- Carries air from a channel under an instrument's floor up into a cylinder head, through a bought jewel orifice, 2.4 mm outside and 1 mm long.
- Heights are from the gasket that closes the channel below; the tube stands on it.
- The channel is 3.6 mm wide at the gasket and 3.3 mm at its roof, which is at 1.4.
- Above that, the floor has a 4.0 mm hole up to 3.9. Its mouth is opened to 4.6 mm from the gasket up to 1.5, cutting into the channel's walls.
- The head's underside is at 5.6. Its 4.0 mm socket ends at 9.6; the mouth is opened to 4.9 mm and narrows to 4.0 mm by 6.05. The air leaves by a 1.6 mm port in the socket's side, from 8.6 up.
- The head may sit 0.3 mm sideways of the floor's hole.
- Dry air at 138 kPa, at times 207 kPa; neither joint may leak.
- It must draw out downward, so that the jewel can be cleaned.
- 3,000 a year.

The two holes don't quite line up, so the tube has to seal while leaning. I turn it from brass with a 3.8 mm body, 0.1 mm clear all round, and give it two grooves for 2.4 × 1 mm O-rings, one in each hole. The grooves are 1.3 mm wide on a 2.4 mm neck, which leaves 0.8 mm for the 1 mm cord, a 20 % squeeze.

The gasket blocks the lower end of the 1.2 mm bore. Air therefore enters by a 0.8 mm cross hole, 0.8 mm up. The foot is necked to 2.4 mm over its first 1.4 mm, so the channel stays open around it.

The jewel presses into a 2.38 mm seat at the top, where it comes out with the tube. At 9.5 mm long, the tube stops 0.1 mm short of the socket's end. A 0.3 mm chamfer leads it in. On the way out, the upper O-ring springs open to 4.4 mm between head and floor. A square upper edge on the floor's 4.0 mm hole could nick it, and each cleaning would then need a new one. I therefore ask the floor's designer to chamfer that edge by 0.4 mm at 45°, to 4.8 mm. This takes in the O-ring even with the tube 0.1 mm off centre, when it needs 4.6 mm. The chamfer ends at 3.5, which is 0.2 mm above the lower groove, so the lower O-ring keeps its full seat.

The part in OpenSCAD (millimetres):

```openscad
// Transfer tube. Bridges from the channel up into the cylinder head; it stands on the gasket,
// takes the air by a cross hole and carries the damping orifice on top.

$fn = 96;

LEAD_IN = 0.3;
GLAND_W = 1.3;
SUPPLY_D = 1.6;
QUILL_D = 4;
QUILL_BORE = 1.2;
QUILL_NECK = 2.4;
QUILL_LEN = 9.5;
QUILL_FOOT = 1.4;
QUILL_RINGS = [2.65, 7.35];
QUILL_PORT = [0.8, 0.8];  // cross hole and its height
QUILL_PLAY = 0.2;  // lets the tube lean where the head lies up to 0.3 off its place
DAMPING_JET = [0.15, 2.4, 1];
JET_PRESS = 0.02;
eps = 0.01;

module barrel(d, z0, z1) {
    translate([0, 0, z0])
        cylinder(d = d, h = z1 - z0);
}

// A blind hole with a 118 degree point, from z downward.
module drilled(d, depth, z = 0) {
    translate([0, 0, z])
        rotate_extrude()
            polygon([
                [0, eps],
                [d / 2, eps],
                [d / 2, -depth],
                [0, -depth - d / 2 / tan(59)]
            ]);
}

// The outside, with a lead-in at the top and the ring grooves.
module body() {
    d = QUILL_D - QUILL_PLAY;
    difference() {
        union() {
            barrel(d, QUILL_FOOT, QUILL_LEN - LEAD_IN);
            translate([0, 0, QUILL_LEN - LEAD_IN])
                cylinder(d1 = d, d2 = d - 2 * LEAD_IN, h = LEAD_IN);
        }
        for (z = QUILL_RINGS)
            barrel(QUILL_D, z - GLAND_W / 2, z + GLAND_W / 2);
    }
    barrel(QUILL_NECK, 0, QUILL_LEN);
}

module tube() {
    difference() {
        body();
        barrel(QUILL_BORE, -eps, QUILL_LEN + eps);
        barrel(DAMPING_JET[1] - JET_PRESS, QUILL_LEN - DAMPING_JET[2], QUILL_LEN + eps);
        drilled(SUPPLY_D, DAMPING_JET[2] + 0.1, QUILL_LEN);
        translate([0, 0, QUILL_PORT[1]])
            rotate([0, 90, 0])
                cylinder(d = QUILL_PORT[0], h = QUILL_D, center = true);
    }
}

tube();
```
